Closing the top of a classroom robot whose body is 160 mm wide, this cover also serves for lifting it with two hands (63 N with jerk) and carries 1 kg of equipment; 100 are needed a year. With y rearwards from the middle of the top edge of a sloped front panel, whose crest ends at y 0.8, six columns tapped M3 end 6 mm below the top at (±70, 5.5), (±70, 102.5) and (±70, 163.5), and a lidar's 50 mm round window rises through at (0, 133) from a 55.6 mm square base that ends 2.9 below the top. A 30 mm fan at (28, 60.5) needs air, and its screw heads end 5.2 below; the side walls are 154 apart inside and end 6.25 below, and the back panel's inner face is at y 180, within a body that ends at y 186.

Lifting decides the shape. The handles are one with the plate, which is printed in PETG face down so that the layers run along them. The longer handle's bar is 10 × 6 mm over a 112 mm opening: 31.4 N × 112 / 4 / 60 mm³ = 15 MPa. The openings are only 10 mm deep, so they take fingertips.

The rim is 6 mm thick where the columns pull, with 3 mm under each sunk screw head. The middle is thinned to 4 mm, which clears the fan's screws by 1.2 mm, and has one cross rib.

Over the lidar's base a square recess leaves 2 mm of plate and a 0.9 mm gap, round a 52 mm hole. Seven slots in a 30 mm circle let air to the fan. Lips 3 mm deep locate the lid between the side walls, and another backs the upper edge of the back panel.

The part in CadQuery (millimetres):

```python
"""Lid."""

import math
import cadquery as cq

SIDES = (-1, 1)
BODY_W = 160
LID_L = 186
TOP = 92
WALL = 3
SEAM = 0.25
LEAD_IN = 0.5
HALF = BODY_W / 2
INNER = BODY_W / 2 - WALL
RIB_T = 2
CLEAR, COUNTERBORE = {2.5: 2.9, 3: 3.4}, {2.5: 5.2, 3: 6.2}
BOSS_D = 10
GRIP = 3
SHORT_SPACER = 20
LID_T, LID_RIM, LID_CHAMFER, LID_LIP = 4, 6, 0.6, 3
LID_SEAT = TOP - LID_RIM
COLUMN_X, FRONT_COLUMN_Y, COLUMN_PITCH = 70, 5.5, 61
HANDLE_Y, HANDLE_OUT, HANDLE_BAR = 88, 20, 10
HANDLE_L = {-1: 140, 1: 128}  # lengths along the body's edge, on the -X and the +X side
GRILLE_AT, GRILLE_D, GRILLE_SLOTS, GRILLE_PITCH, GRILLE_SLOT, GRILLE_TURN = (29, 59), 30, 7, 4.6, 3, -20
LIDAR_HOLE = 52
PANEL_CHAMFER = 1
CREST = 0.8  # a land in place of a knife edge
LIDAR_Y = 133
LIDAR_W = 55.6
LIDAR_BASE = 23.1
LIDAR_Z = LID_SEAT - SHORT_SPACER
REAR_COLUMNS = [(s * COLUMN_X, LIDAR_Y + t * COLUMN_PITCH / 2) for s in SIDES for t in SIDES]
FRONT_COLUMNS = [(s * COLUMN_X, FRONT_COLUMN_Y) for s in SIDES]
BATTERY = (86, 74, 23)
BACK_Y = 180


def block(w, l, z0, z1, at=((0, 0),)):
    return cq.Workplane("XY", origin=(0, 0, z0)).pushPoints(at).rect(w, l).extrude(z1 - z0)


def handle(s, length, out):
    return [(s * HALF, HANDLE_Y - s * length / 2), (s * (HALF + out), HANDLE_Y - s * (length / 2 - out)), (s * (HALF + out), HANDLE_Y + s * (length / 2 - out)), (s * HALF, HANDLE_Y + s * length / 2)]


columns = FRONT_COLUMNS + REAR_COLUMNS
outline = [(HALF, CREST + SEAM), *handle(1, HANDLE_L[1], HANDLE_OUT), (HALF, LID_L), (-HALF, LID_L), *handle(-1, HANDLE_L[-1], HANDLE_OUT), (-HALF, CREST + SEAM)]
lid = (
    cq.Workplane("XY")
    .polyline(outline).close()
    .extrude(-LID_RIM)
    .edges("|Z").edges(">Y").chamfer(PANEL_CHAMFER)
    .faces(">Z").edges().filter(lambda e: e.Center().y > CREST + 2 * SEAM).chamfer(LID_CHAMFER)
)
for s in SIDES:
    opening = handle(s, HANDLE_L[s] - 2 * math.sqrt(2) * HANDLE_BAR, HANDLE_OUT - HANDLE_BAR)
    lid = lid.cut(cq.Workplane("XY").polyline(opening).close().extrude(-LID_RIM))

lid = (
    lid
    .cut(block(2 * (COLUMN_X - BOSS_D / 2), LID_L - 14, -LID_RIM, -LID_T, [(0, LID_L / 2)]))  # leaves a thick rim under the screws
    .union(block(2 * (COLUMN_X - BOSS_D / 2), RIB_T, -LID_RIM, -LID_T, [(0, HANDLE_Y + 10)]))
    .union(block(WALL, 24, -LID_RIM - LID_LIP, -LID_RIM, [(s * (INNER - 2 * SEAM - WALL / 2), y) for s in SIDES for y in (52, LIDAR_Y)]))  # lips that locate it between the walls
    .union(block(BATTERY[0], WALL, -LID_RIM - LID_LIP, -LID_T, [(0, BACK_Y - 2 * SEAM - WALL / 2)]))  # backs the upper edge of the back panel
    .faces("<Z").edges().chamfer(LEAD_IN)
    .cut(block(LIDAR_W + 2, LIDAR_W + 2, -LID_RIM, LIDAR_Z + LIDAR_BASE + 0.9 - TOP, [(0, LIDAR_Y)]))  # room for the lidar's base
)
lid = (
    lid.faces(">Z").workplane(origin=(0, 0, 0))
    .pushPoints([(0, LIDAR_Y)]).hole(LIDAR_HOLE)
    .faces(">Z").workplane(origin=(0, 0, 0))
    .pushPoints(columns).cboreHole(CLEAR[3], COUNTERBORE[3], LID_RIM - GRIP)
)

grille = (
    cq.Workplane("XY", origin=(*GRILLE_AT, 0))
    .transformed(rotate=(0, 0, GRILLE_TURN))
    .rarray(1, GRILLE_PITCH, 1, GRILLE_SLOTS)
    .rect(GRILLE_D + 2, GRILLE_SLOT)
    .extrude(-LID_RIM)
    .intersect(cq.Workplane("XY", origin=(*GRILLE_AT, 0)).circle(GRILLE_D / 2).extrude(-LID_RIM))
)
result = lid.cut(grille)
```
